- Guides a push rod through the wall of a heated water tank, above the water, and clamps the flange of a rubber bellows to the wet side.
- Datum: the wall's wet face, on the rod's axis. The wall is 1.5 mm thick with a 20.5 mm hole.
- Rod: stainless, 9.8 mm in diameter, 25 mm stroke, up to 200 rpm, for 5,000 hours without grease.
- Bellows flange: 20 mm hole, 30 mm outside, 2 mm thick, to be squeezed to 1.6 mm. The space behind it is 27 mm wide and runs straight for 3.5 mm.
- Each stroke moves about 6 mL of air, which must pass to the dry side.
- On the dry side a link comes within 37 mm of the datum. It presses the rod sideways with up to 13 N, 66 mm from the datum. It also pushes and pulls along the stroke with up to 55 N, 10 mm below the rod's axis.
- Up to 100 °C at the wall.
- 1,000 a year.

The guide is bearing, clamp and air passage in one. PVDF slides on stainless without grease and stands the heat at the wall. At 1,000 a year a round piece from bar needs no mould.

The link's side force acts beyond the guide, so the bore is as long as the space allows: 39 mm in all, ending 2.6 mm short of the link. The outer end then carries about 13 x 70 / 39 = 23 N sideways. The push below the axis adds 55 x 10 / 39 = 14 N up or down, which makes about 27 N together. The 10 mm bore leaves 0.2 mm of play.

A head 26 mm across and 3 mm thick fits inside the bellows and presses its flange on the wall. The M20 x 1.5 thread is 15 mm long, enough for flange, wall and a 10 mm nut. Beyond it the nose is 17.5 mm across, so the nut slips over it. A 4 mm cross hole behind the nut takes a pin that stops the guide from turning during tightening.

A groove 3 mm wide and 1.5 mm deep runs the length of the bore and lets the bellows breathe.

CAD program (build123d, mm):

```python
"""Rod guide. Its head clamps the bellows' flange to the tank's wall.

Origin: the head's clamping face, on the rod's axis, 1.6 mm to the wet side of the brief's datum. Z points to the dry side, X up.
"""

from build123d import *

GUIDE_L, GUIDE_HEAD, GUIDE_BORE, GUIDE_THREAD, GUIDE_VENT, TOMMY_D, TOMMY_Z = 36, 3, 10, 20, (3, 6.5), 4, 20
CUT = Mode.SUBTRACT


def rear(x, y, z=0):
    return Plane((x, y, z), (-1, 0, 0), (0, 1, 0)).location


def turned(*profile):
    """A round piece from its (radius, z) outline."""
    with BuildPart() as piece:
        with BuildSketch(Plane.XZ):
            Polygon(*profile, align=None)
        revolve(axis=Axis.Z)
    return piece.part


GUIDE = [(8.25, GUIDE_L), (8.75, GUIDE_L - 0.5), (8.75, 16.25), (GUIDE_THREAD / 2, 15), (GUIDE_THREAD / 2, 0), (13, 0), (13, -GUIDE_HEAD)]  # nose, M20 x 1.5, head

with BuildPart() as guide:
    add(turned((GUIDE_BORE / 2, GUIDE_L), *GUIDE, (GUIDE_BORE / 2, -GUIDE_HEAD)))
    with Locations((GUIDE_VENT[1] / 2, 0)):  # the bellows breathes through this groove
        Box(GUIDE_VENT[1], GUIDE_VENT[0], 2 * GUIDE_L, mode=CUT)
    with Locations(rear(0, 0, TOMMY_Z)):  # a pin holds it while its nut is tightened
        Cylinder(TOMMY_D / 2, GUIDE_THREAD, mode=CUT)

result = guide.part
```
